A 17.6 kg fan housing with flat upright sides stands on two cross channels, and a support is needed at each side. Take the channels' top face as height zero and the middle of the housing's inlet as the centre line. The side has M6 rivet nuts at ±100 mm, 65.3 high, and at ±35 mm, 19.3 high; their heads form the seating plane. The inlet's dished rim, 128 mm in radius, is centred 165.3 mm up and should stay open to the air.

Each channel has an M6 nut 125.5 mm from the centre line and 15 mm out from the seating plane. An M5 earth stud is also wanted on this support, near the middle. The heavier side carries 104 N at rest, and transport can push the housing along its shaft with a force equal to its weight. The bolts must be reachable from outside. 6,000 a year.

The load comes down in one plane and leaves 15 mm further out, so the part is an angle: an upright web on the housing and a flange on the channels. At rest the flange bends under 104 x 15 = 1,560 N mm. Counting only 30 mm of its length at each bolt, in 2.3 mm steel, that is about 30 MPa. Galvanised sheet, laser cut with a single fold, is enough and needs no press tool.

The web has four 6.6 mm holes in two rows, 46 mm apart in height. Two rows let it resist tipping when the housing is pushed along its shaft; a single row would act as a hinge.

Between its two ears the web is only 30 mm high. The inlet's rim starts at 165.3 - 128 = 37 mm, so the air's way stays open.

The foot is 281 mm long, 15 mm beyond each channel bolt. The flange is 27 mm wide, which leaves room for bolt heads and tools outside the web, and has a 5.5 mm hole at its middle for the earth stud.

The model, in FreeCAD:

```python
"""Foot. It stands on z = 0 with its back on y = 0."""

import math

import FreeCAD as App
import Part
from FreeCAD import Vector

SHEET = 0.91
THICK = 1.52
HEAVY = 2.28
HEAVY_BEND = 2.4
HEAVY_FOLD = HEAVY_BEND + HEAVY
WIDTH = 525
SCREW_PITCH = 352
M5_HOLE = 5.5
M6_HOLE = 6.6
AXIS_BACK, AXIS_UP = 212, 191  # the inlet's middle, from the front and bottom of the cabinet round the housing
FOOT_BOLTS, FOOT_EAR, FOOT_WEB, FOOT_FLANGE, FOOT_OUT = [(100, -100), (35, -146)], 12, 30, 27, 15
MOUNT_H = 25
MOUNT_SAG = 1.7
AXIS_Y = AXIS_BACK - WIDTH / 2
MOUNT_PITCH = SCREW_PITCH + 2 * AXIS_Y  # between the middles of the two channels
FOOT_DROP = AXIS_UP - SHEET - (MOUNT_H - MOUNT_SAG) - THICK


def bent(flat, radius, thickness, start):
    """The section of bent sheet: a flat along y and a bend up to z."""
    outer = radius + thickness
    centre = start + Vector(0, flat, outer)
    down, out = Vector(0, 0, -1), Vector(0, 1, 0)
    middle = (down + out) * math.sqrt(0.5)
    top = start + Vector(0, 0, thickness)
    edges = [
        Part.LineSegment(start, centre + down * outer),
        Part.Arc(centre + down * outer, centre + middle * outer, centre + out * outer),
        Part.LineSegment(centre + out * outer, centre + out * radius),
        Part.Arc(centre + out * radius, centre + middle * radius, centre + down * radius),
        Part.LineSegment(centre + down * radius, top),
        Part.LineSegment(top, start),
    ]
    return Part.Face(Part.Wire([e.toShape() for e in edges]))


FOOT_L = MOUNT_PITCH + 2 * FOOT_OUT
FOOT_HOLES = [(M5_HOLE, [(0, -FOOT_OUT)]), (M6_HOLE, [(s * MOUNT_PITCH / 2, -FOOT_OUT) for s in (-1, 1)])]  # earth stud, channel bolts


def foot_web():
    """The upright part: two ears, and room for the inlet between them. Its bolts stand in two rows."""
    x, ear = FOOT_BOLTS[0][0], FOOT_DROP + FOOT_BOLTS[0][1] + FOOT_EAR
    points = [(0, HEAVY_FOLD), (FOOT_L / 2, HEAVY_FOLD), (FOOT_L / 2, 15), (x + FOOT_EAR, ear), (x - FOOT_EAR, ear), (x - FOOT_EAR, FOOT_WEB), (0, FOOT_WEB)]
    outline = Part.makePolygon([Vector(px, 0, pz) for px, pz in points + points[:1]])
    half = Part.Face(outline).extrude(Vector(0, -HEAVY, 0))
    corners = [e for e in half.Edges if e.BoundBox.YLength > HEAVY / 2 and e.CenterOfMass.x > 1 and e.CenterOfMass.z > 20]
    half = half.makeFillet(8, corners)
    for bx, bz in FOOT_BOLTS:
        half = half.cut(Part.makeCylinder(M6_HOLE / 2, HEAVY + 2, Vector(bx, 1, FOOT_DROP + bz), Vector(0, -1, 0)))
    return half.fuse(half.mirror(Vector(0, 0, 0), Vector(1, 0, 0))).removeSplitter()


section = bent(FOOT_FLANGE - HEAVY_FOLD, HEAVY_BEND, HEAVY, Vector(-FOOT_L / 2, -FOOT_FLANGE, 0))
flange = section.extrude(Vector(FOOT_L, 0, 0))
foot = foot_web().fuse(flange).removeSplitter()
for d, places in FOOT_HOLES:
    for x, y in places:
        foot = foot.cut(Part.makeCylinder(d / 2, HEAVY + 2, Vector(x, y, -1)))

result = foot
Part.show(result)
```
